Gas for the smallest burner of a hob passes from its tap to its burner body through this part.

- Datum: the mouth of the tap's port; x to the rear, y to the cook's left, z up.
- The tap's port faces +x, tilted 5° upward.
- The burner's port has its mouth at (96.3, 18, -4.3) and faces -y.
- Both ports have a socket, 8.2 mm in diameter and 15 mm deep, and take a standard 8 mm olive with an M12 x 1 nut. The nut stands 8 mm out of the port and must slide back for assembly.
- 1 kW of natural gas at 20 mbar; no leaks. Warm and dry.
- No load but the tightening of the nuts.
- 30,000 a year.

The two ports face different ways, so the pipe must leave the tap, swing out toward -y and come back into the burner's port. Two bends do that: about 27°, then about 116°.

Aluminium 3003 tube, 8 x 1 mm, bends easily and lets the olives bite. Its 6 mm bore has 28 mm², so 1 kW of gas flows at about 1 m/s and loses almost no pressure.

Both bends have the same 24 mm radius, three diameters, so one bending tool serves. Each end enters its socket by 14.5 mm, half a millimetre short of the bottom, so the olive and not the tube's end makes the seal. About 16 mm more stays straight outside each port. The nut takes 8 mm of that and can slide back over the rest. The tube is about 160 mm long before bending.

The model, in FreeCAD:

```python
"""Small pipe."""

from math import radians, sin, tan
import FreeCAD as App
import Part
from FreeCAD import Vector

SHEET = 0.8  # thickness of the hob's tray, on which the burner body stands
CREST_Z = 54
MID_X, MID_Y = 31, 111  # middle of the hob's left pan support, under which this burner stands
DECK_L = 393
STEP_RUN = 6
FASCIA_SLOPE, FASCIA_X = 5, MID_X - DECK_L / 2 - STEP_RUN
KNOB_X = -207
KNOB_PITCH = 63
PAD_H = 4
PAD_Z = PAD_H + SHEET
STATIONS = (-153, -109, -64, 0, 64, 109, 153)


class Burner:
    def __init__(self, x, y, knob, turn, run):
        self.x = x
        self.y = y
        self.knob = knob
        self.turn = turn
        self.run = run


AUX = Burner(x=MID_X + STATIONS[1], y=MID_Y, knob=KNOB_PITCH, turn=0, run=84)
DUCT_Z = 12.5
UNION_X = 30
PIPE_D, PIPE_WALL, PIPE_BEND, PIPE_IN, PIPE_LEAD = 8, 1, 24, 14.5, 22
TAP_DOWN = 24
OUTLET_Z = -8


def slope(degrees):
    return tan(radians(degrees))


def place(x, y, z, axis=Vector(0, 0, 1), angle=0):
    return App.Placement(Vector(x, y, z), App.Rotation(axis, angle))


def at_burner(b, z):
    return place(b.x, b.y, z, Vector(0, 0, 1), b.turn)


def at_knob(b):
    return place(KNOB_X, b.knob, CREST_Z - (FASCIA_X - KNOB_X) * slope(FASCIA_SLOPE), Vector(0, 1, 0), -FASCIA_SLOPE)


def at_tap(b):
    return at_knob(b) * place(0, 0, -TAP_DOWN)


CUP_UNION = place(0, -UNION_X, DUCT_Z, Vector(1, 0, 0), 90)  # z points out of the port
TAP_UNION = place(UNION_X, 0, OUTLET_Z, Vector(0, 1, 0), 90)


def unions(b):
    return at_tap(b) * TAP_UNION, at_burner(b, PAD_Z) * CUP_UNION


def pipe_way(b):
    """From the tube's end in the tap's socket to its end in the burner's. The first end is the origin, 14.5 mm inside the port's mouth, which is the brief's datum."""
    tap, cup = unions(b)
    points = [end.multVec(Vector(0, 0, z))
              for end, z in ((tap, -PIPE_IN), (tap, PIPE_LEAD), (cup, b.run - UNION_X), (cup, -PIPE_IN))]
    return [p - points[0] for p in points]


def bent_wire(points, radius):
    """Polyline with its corners rounded to the bend radius."""
    edges = []
    start = points[0]
    for before, corner, after in zip(points, points[1:], points[2:]):
        u = (before - corner).normalize()
        v = (after - corner).normalize()
        half = u.getAngle(v) / 2
        setback = radius / tan(half)
        first = corner + u * setback
        middle = corner + (u + v).normalize() * (radius / sin(half) - radius)
        last = corner + v * setback
        edges.append(Part.LineSegment(start, first).toShape())
        edges.append(Part.Arc(first, middle, last).toShape())
        start = last
    edges.append(Part.LineSegment(start, points[-1]).toShape())
    return Part.Wire(edges)


b = AUX
points = pipe_way(b)
d = PIPE_D
wall = PIPE_WALL
radius = PIPE_BEND

way = bent_wire(points, radius)


def rod(r):
    profile = Part.Wire(Part.Circle(points[0], points[1] - points[0], r).toShape())
    return way.makePipeShell([profile], True, False)


pipe = rod(d / 2).cut(rod(d / 2 - wall))

result = pipe
Part.show(result)
```
